In a toaster, this part joins two bread shelves and carries them up and down a 5 mm rod. Datum: the rod's axis, at the top of the lever slide's upper bearing, on which the part rests. The shelves lie toward -x.

- It runs in two bought clip bearings, which need 6.2 mm holes in a 1.5 mm seat and stand 0.8 mm proud on each side.
- The lever slide's lower bearing has its top at z -63.0. Above, there is room to z +4.1.
- Shelves: upright 430 stainless blades, 0.6 mm thick, at y ±28, z -44.4 to -32.4, ending at x -4.5. They reach 180 mm from the rod.
- The slide's tongue, 1.5 mm thick at y -8.5, z -35.9 to -31.9 and reaching x -18, must sink 9.5 mm before it pushes the part down, with up to 15 N.
- Keep within 6.5 mm of the rod in y at the bearings, and beyond x -20 other parts are in the way.
- Hot, crumby air; 200,000 a year.

The long shelves try to tip this part on the rod, so the bearings want to be as far apart as the lever slide allows. At 62.5 mm apart, 15 N acting 175 mm out loads each bearing with at most 42 N.

It is one 1.5 mm stamping in 430 stainless, the shelves' own material, so it spot welds to them and needs no plating. An 11 mm wide strip is bent into a C whose two flanges carry the bearings. Its lower flange leaves the bearing below it 0.5 mm of air, so only the upper ones touch.

A 20 mm high crossbar runs from the web to both shelves. Its ends turn toward the rod as ears that lie flat on the blades' inner faces and give room for the welds.

A web 11 mm wide all the way is too weak: 42 N at the upper bearing, 30 mm above the crossbar, bends an 11 x 1.5 mm section to 305 MPa, and 430 yields at about 260 MPa. So the web widens steadily from 11 mm at the upper bend to 20 mm at the crossbar, which brings the stress there down to 168 MPa.

The tongue enters a window of 2.1 x 14 mm in the crossbar: 4 mm for the tongue, 0.5 mm above it and 9.5 mm below. That gap is the free travel asked for.

CAD program (CadQuery, mm):

```python
"""Bread bracket. Its origin is on the rod's axis, 163.4 mm below the brief's datum. The shelves are spot welded to its ears; the slider's tongue pushes it down by the window."""

import cadquery as cq

SLOT_Y = 28
FRAME_Z = 183
FREE_PLAY = 9.5
ROD_X = 100
GUIDE_T, GUIDE_W, GUIDE_LOW, GUIDE_HIGH, BEARING_D, BEARING_LIP = 1.5, 11, 94.5, 158, 6.2, 0.8
SLIDER_Y = -8.5
PUSH_Z = 127.5
PUSH_H = 4
BRACKET_X, BRACKET_BAR, EAR_X = 84.5, 20, 95.5
WEB_ROOT = 20  # the web's width at the crossbar's upper edge, where the upper bearing's load bends it most
SHELF_Z = 133
SHELF_T = 0.6
BLADE_Z = (-14, -2)
STACK = GUIDE_T + 2 * BEARING_LIP
GUIDES = [(GUIDE_LOW + k * (STACK + 0.5), GUIDE_HIGH + k * STACK) for k in range(3)]  # undersides of the lower and upper flanges of three parts stacked on the rod, this one last; only the upper bearings touch


def bent(plane, x0, x1, y0, y1, t, width):
    """A strip of sheet bent to a U that opens towards +x, given by its outer sides, centred on the plane."""
    r = 2 * t  # outer bend radius; the inner one is t
    return (
        plane.moveTo(x1, y0)
        .lineTo(x0 + r, y0)
        .tangentArcPoint((x0, y0 + r), relative=False)
        .lineTo(x0, y1 - r)
        .tangentArcPoint((x0 + r, y1), relative=False)
        .lineTo(x1, y1)
        .lineTo(x1, y1 - t)
        .lineTo(x0 + r, y1 - t)
        .tangentArcPoint((x0 + t, y1 - r), relative=False)
        .lineTo(x0 + t, y0 + r)
        .tangentArcPoint((x0 + r, y0 + t), relative=False)
        .lineTo(x1, y0 + t)
        .close()
        .extrude(width / 2, both=True)
    )


t, web, (low, high) = GUIDE_T, BRACKET_X - ROD_X, GUIDES[2]
blade, ear = SHELF_Z + sum(BLADE_Z) / 2, SLOT_Y - SHELF_T / 2

guide = bent(cq.Workplane("XZ"), web - t / 2, GUIDE_W / 2, low, high + t, t, GUIDE_W)
bar = bent(cq.Workplane("XY", origin=(0, 0, blade)), web - t / 2, EAR_X - ROD_X, -ear, ear, t, BRACKET_BAR)

# the web widens from the upper bend down to the crossbar
bend_z, bar_top = high - t, blade + BRACKET_BAR / 2
flare = (
    cq.Workplane("YZ", origin=(web, 0, 0))
    .polyline([(-GUIDE_W / 2, bend_z), (GUIDE_W / 2, bend_z), (WEB_ROOT / 2, bar_top), (-WEB_ROOT / 2, bar_top)])
    .close()
    .extrude(t / 2, both=True)
)

window = (
    cq.Workplane("YZ", origin=(web, SLIDER_Y, PUSH_Z + (PUSH_H + 0.5 - FREE_PLAY) / 2))
    .rect(t + 2 * 0.3, FREE_PLAY + PUSH_H + 0.5)
    .extrude(t, both=True)
    .edges("|X")
    .fillet(0.25)
)
bearings = cq.Workplane("XY").circle(BEARING_D / 2).extrude(FRAME_Z)

result = guide.union(bar).union(flare).cut(window).cut(bearings)
```
